Design the swing arm that carries a tracked robot's front wheel. Datum: the pivot's axis, on the plane 1 mm outside the belt's edge. Don't go inside that plane. x runs toward the wheel.

A hub drives the arm at the pivot. Its flange, 86 mm across, has its outer face 22 mm out, with six M5 threads on a 75 mm circle from 30 degrees and three 5 mm dowels at 60, 180 and 300. A 61.9 mm spigot goes on to 25 mm.

The wheel's axle is at x = 414 and slides 10 mm in and 18 out. Its rods run in blocks 30 mm long, 87.8 wide and 22 deep, centred at x = 163 and 281, with M5 threads at ±8.5 along and ±17 across. A 23 mm spring round an M8 rod, 10 mm out from the datum, needs a stop at x = 90 for 1,530 N; the rod runs on to x = 46.

Worst torque is 307 N m on one arm. Rubble scrapes it. 40 a year.

The slide has to live inside the arm, so the arm is a channel, open toward the belt and at the wheel's end. I rout it from 25 mm 6061-T6 plate in one setting. It weighs about 0.6 kg, where the solid plate would be 2.3.

The outside is 100 mm wide and 350 long. A 3 mm skin and two 6 mm rims remain round a channel 88 mm wide and 22 deep. With 307 N m the rims see under 20 MPa in bending, away from the hub's hole.

At the pivot the skin has a 62 mm hole for the spigot, six screw holes and three dowel holes. These are reamed through arm and hub together, while the two are screwed to each other, so that all three dowels bear. The dowels carry the torque: 307 / (3 x 0.0375) = 2.7 kN each, or 180 MPa on the skin's 3 mm. Twist from the inboard wheel is still to be tested.

A rib 8 mm thick, joined to skin and both rims, takes the spring. Its 11 mm slot is open to the belt's side, so the rod is laid in. The arm is symmetrical, so one piece serves both sides.

The part in CadQuery (millimetres):

```python
"""Flipper arm."""

import math
import cadquery as cq


def sin(degrees):
    return math.sin(math.radians(degrees))


def cos(degrees):
    return math.cos(math.radians(degrees))


def polar(radius, degrees, about=(0, 0)):
    return about[0] + radius * cos(degrees), about[1] + radius * sin(degrees)


def around(count, diameter, start=0, about=(0, 0)):
    return [polar(diameter / 2, start + 360 * k / count, about) for k in range(count)]


def corners(x, y, about=(0, 0)):
    return [(about[0] + a * x, about[1] + b * y) for a in (-1, 1) for b in (-1, 1)]


CLEAR = {3: 3.4, 4: 4.5, 5: 5.5, 6: 6.6, 8: 9}  # clearance holes, ISO 273
FLIPPER_W = 100
FLIPPER_T = 25
FLIPPER_SKIN = 3
FLIPPER_END = 300
BLOCK_XS = (163, 281)
BLOCK_SCREWS = corners(8.5, 17)
LOBED_D = 62
FLIPPER_SCREWS, FLIPPER_DOWELS = around(6, 75, 30), around(3, 75)  # the dowels carry the torque
BLOCK_T = FLIPPER_T - FLIPPER_SKIN
CHANNEL_W = 88
STUD_Z = 10
STUD_SLOT = 11
SPRING_RIB = (82, 90)
DOWEL_D = 5


def at_each(places, holes):
    return [(a + x, b + y) for a, b in places for x, y in holes]


def tongue(end, width, height, corner):
    """A plate with a round end about the origin and two rounded corners at x = end."""
    r = width / 2
    return (
        cq.Workplane("XY")
        .moveTo(0, r)
        .threePointArc((-r, 0), (0, -r))
        .lineTo(end, -r)
        .lineTo(end, r)
        .close()
        .extrude(height)
        .edges("|Z and >X")
        .fillet(corner)
    )


# the channel, on either side of the rib on which the spring bears
hub_pocket = tongue(SPRING_RIB[0], CHANNEL_W, BLOCK_T, 6.5)
arm_pocket = (
    cq.Workplane("XY")
    .box(FLIPPER_END - SPRING_RIB[1], CHANNEL_W, BLOCK_T, centered=(False, True, False))
    .edges("|Z and <X")
    .fillet(6.5)
    .translate((SPRING_RIB[1], 0, 0))
)
stud_slot = (
    cq.Workplane("XY")
    .box(SPRING_RIB[1] - SPRING_RIB[0], STUD_SLOT, STUD_Z + STUD_SLOT / 2, centered=(False, True, False))
    .translate((SPRING_RIB[0], 0, 0))
)

result = (
    tongue(FLIPPER_END, FLIPPER_W, FLIPPER_T, 4)
    .cut(hub_pocket)
    .cut(arm_pocket)
    .cut(stud_slot)
    .faces(">Z")
    .workplane(origin=(0, 0, FLIPPER_T))
    .tag("top")
    .hole(LOBED_D)
    .workplaneFromTagged("top")
    .pushPoints(FLIPPER_SCREWS + at_each([(x, 0) for x in BLOCK_XS], BLOCK_SCREWS))
    .hole(CLEAR[5])
    .workplaneFromTagged("top")
    .pushPoints([(-x, y) for x, y in FLIPPER_DOWELS])
    .hole(DOWEL_D)
)
```
